Two vanes slide in the slotted iron rotor of a vacuum pump's second stage and sweep its 254 mm iron bore, so 1,000 are needed a year. The rotor, 201.76 mm in diameter, turns at 434 rpm on an axis 26 mm from the bore's, in a chamber 90 mm long; its slot is 16 mm wide, and is blocked over the middle 32 mm of length by a hub that reaches 32 mm from the rotor's axis, beside which the 40 mm shaft lies bare. On the hub, 8 mm either side of mid-length, stand two springs of 11.5 mm outside diameter, giving 20 N at 60 mm length and 10 N at 112 mm, on 8 mm pins that end 89 mm from the axis; the gas pushes sideways with up to 0.1 MPa, among oil and water vapour at up to 80 °C.

The vane must follow the bore through 52 mm of stroke without jamming. Cast iron grows like the iron rotor and doesn't swell in oil or water, so a thickness of 15.95 mm keeps its 0.05 mm of play. Faces and ends are ground.

The tip is a half round, because its angle to the bore changes as it turns. The plate reaches 72 mm behind the tip's centre. Fully out, 28 mm still sit in the slot; fully in, the inner edge clears the shaft by 1 mm. A notch 36 mm wide and 12 mm deep passes over the hub.

Two 12 mm pockets hold the springs and leave 2 mm of wall on each side. They end 1 mm behind the tip's centre, which gives the springs their 60 to 112 mm. The pins still reach 4 mm into them when the vane is fully out.

Gas then pushes on 52 x 90 mm with 470 N. At the rotor's rim this bends the vane with about 3.4 MPa, which is little for iron.

CAD program (build123d, mm):

```python
"""Low vane."""

from build123d import *

BORE_D, ROTOR_D = 250, 198
LOW_BORE_D = 254
OFFSET = (BORE_D - ROTOR_D) / 2
LOW_ROTOR_D = LOW_BORE_D - 2 * OFFSET
END_GAP = 0.06
LOW_L = 90
SLOT_W = 16
LOW_HUB_R = 32
LOW_HUB_L = 32
LOW_VANE_W = 72
VANE_PLAY, NOTCH_R = 0.05, 4.5  # iron in iron keeps its play, hot or wet
POCKET_D = 12
LOW_SPRINGS = (-8, 8)
LOW_POCKET = 1
CUT = Mode.SUBTRACT
LOW_ROTOR_L = LOW_L - 2 * END_GAP


def outline(corners):
    """A polygon; a third number rounds its corner."""
    clockwise = sum(a[0] * b[1] - a[1] * b[0] for a, b in zip(corners, corners[1:] + corners[:1])) < 0
    with BuildSketch() as sketch:
        Polygon(*[c[:2] for c in (corners[::-1] if clockwise else corners)], align=None)
        for corner in corners:
            if len(corner) == 3:
                fillet(sketch.vertices().sort_by_distance((*corner[:2], 0))[0], corner[2])
    return sketch.sketch


def oblong(u0, u1, v0, v1, r=0):
    return outline([(u, v, r) if r else (u, v) for u, v in ((u0, v0), (u1, v0), (u1, v1), (u0, v1))])


def prism(shape, z0, z1, on=Plane.XY, mode=Mode.ADD, taper=0):
    extrude(on.offset(z0) * shape, abs(z1 - z0), dir=on.z_dir * (1 if z1 > z0 else -1), taper=taper, mode=mode)


def rod(d, z0, z1, at=((0, 0),), on=Plane.XY, mode=Mode.ADD):
    with BuildSketch() as sketch:
        with Locations(*at):
            Circle(d / 2)
    prism(sketch.sketch, z0, z1, on, mode)


def drill(d, z0, z1, at=((0, 0),), on=Plane.XY):
    rod(d, z0, z1, at, on, CUT)


def vane(width, length):
    """A plate with a half-round tip, whose centre is the origin."""
    t = SLOT_W - VANE_PLAY
    with BuildPart() as plate:
        with BuildSketch():
            Circle(t / 2)
            Rectangle(width, t, align=(Align.MAX, Align.CENTER))
        extrude(amount=length / 2, both=True)
    return plate.part


notch = LOW_HUB_R + 1 - (LOW_ROTOR_D - SLOT_W) / 2
with BuildPart() as plate:
    add(vane(LOW_VANE_W, LOW_ROTOR_L))
    prism(oblong(-2 * LOW_VANE_W, notch, -LOW_HUB_L / 2 - 2, LOW_HUB_L / 2 + 2, NOTCH_R), -SLOT_W, SLOT_W, Plane.XZ, CUT)
    drill(POCKET_D, -LOW_VANE_W, -LOW_POCKET, [(0, z) for z in LOW_SPRINGS], Plane.YZ)

result = plate.part
```
